A cabinet door is faced with eight tapering pieces that form rays. This one fills the corner next to the door's free edge.

- Datum: the point on the core's free edge, at mid-height, where all the rays meet.
- The piece is bounded by the free edge for 400 mm, then by the door's end for 198.5 mm, and by the next ray along the line back to the datum.
- The door's core is 18 mm thick, and the strips that close its edges are 19 mm wide. The facing must finish level with them.
- A handle post with a 14 mm square foot stands on the piece, 25 mm in from the free edge and 141 mm along it. Its M4 screw passes through.
- People touch this surface daily; it should feel warm and soft. The joints between rays are part of the pattern.
- 300 a year.

Leather gives the warm touch, and at 1 mm thick it brings an 18 mm core level with the 19 mm edge strips. The strips then cover its two outer edges, so the hide needs no turning or folding.

The outline is a plain right-angled triangle, 400 x 198.5 mm, with a point of about 26°. Its long edge butts against the next ray and needs no overlap, which would stand up as a ridge under the hand. A piece this small can be laid out between flaws in the hide. It is knife cut, as the number a year does not justify a press tool.

One 4.5 mm hole lets the M4 handle screw through. The post's foot covers it and clamps the leather round it. The foot lies wholly on this piece, clear of the seam.

CAD program (OpenSCAD, mm):

```openscad
/*
Leather wedge A.

The origin is midway between the cabinet's two doors, at mid-height; the brief's datum lies at x = 2, y = 0.
As placed on the right door, -y is up. The grain side is z = 0, and the side glued to the core is z = 1.
*/

$fn = 96;

WIDTH = 800;
HEIGHT = 1550;
STAND_H = 745;
DOOR_GAP = 3;
CENTRE_GAP = 2;
LEATHER = 1;  // the hide is embossed; its grain is not drawn
LIPPING = 1;
DOOR_H = HEIGHT - STAND_H - DOOR_GAP;
CORE_X0 = CENTRE_GAP / 2 + LIPPING;
CORE_X1 = WIDTH / 2 - LIPPING;
CORE_H = DOOR_H - 2 * LIPPING;
CORE_X = (CORE_X0 + CORE_X1) / 2;
PULL_L = 300;
PULL = 18;
PULL_X = 27;
PULL_HOLE = 4.5;
PULL_HOLES = [for (s = [1, -1]) [PULL_X, s * (PULL_L - PULL) / 2]];

// The corners of wedge 1 to 8, counted from the top of the right door.
function wedge_outline(n) =
    let (
        y = CORE_H / 2,
        rim = concat(
            [[CORE_X0, -y], [CORE_X, -y]],
            [for (i = [-2:2]) [CORE_X1, i * y / 2]],
            [[CORE_X, y], [CORE_X0, y]]
        )
    )
    [[CORE_X0, 0], rim[n - 1], rim[n]];

module make_wedge(n) {
    linear_extrude(height = LEATHER)
        difference() {
            polygon(wedge_outline(n));
            for (p = PULL_HOLES)
                translate(p)
                    circle(d = PULL_HOLE);
        }
}

make_wedge(1);
```
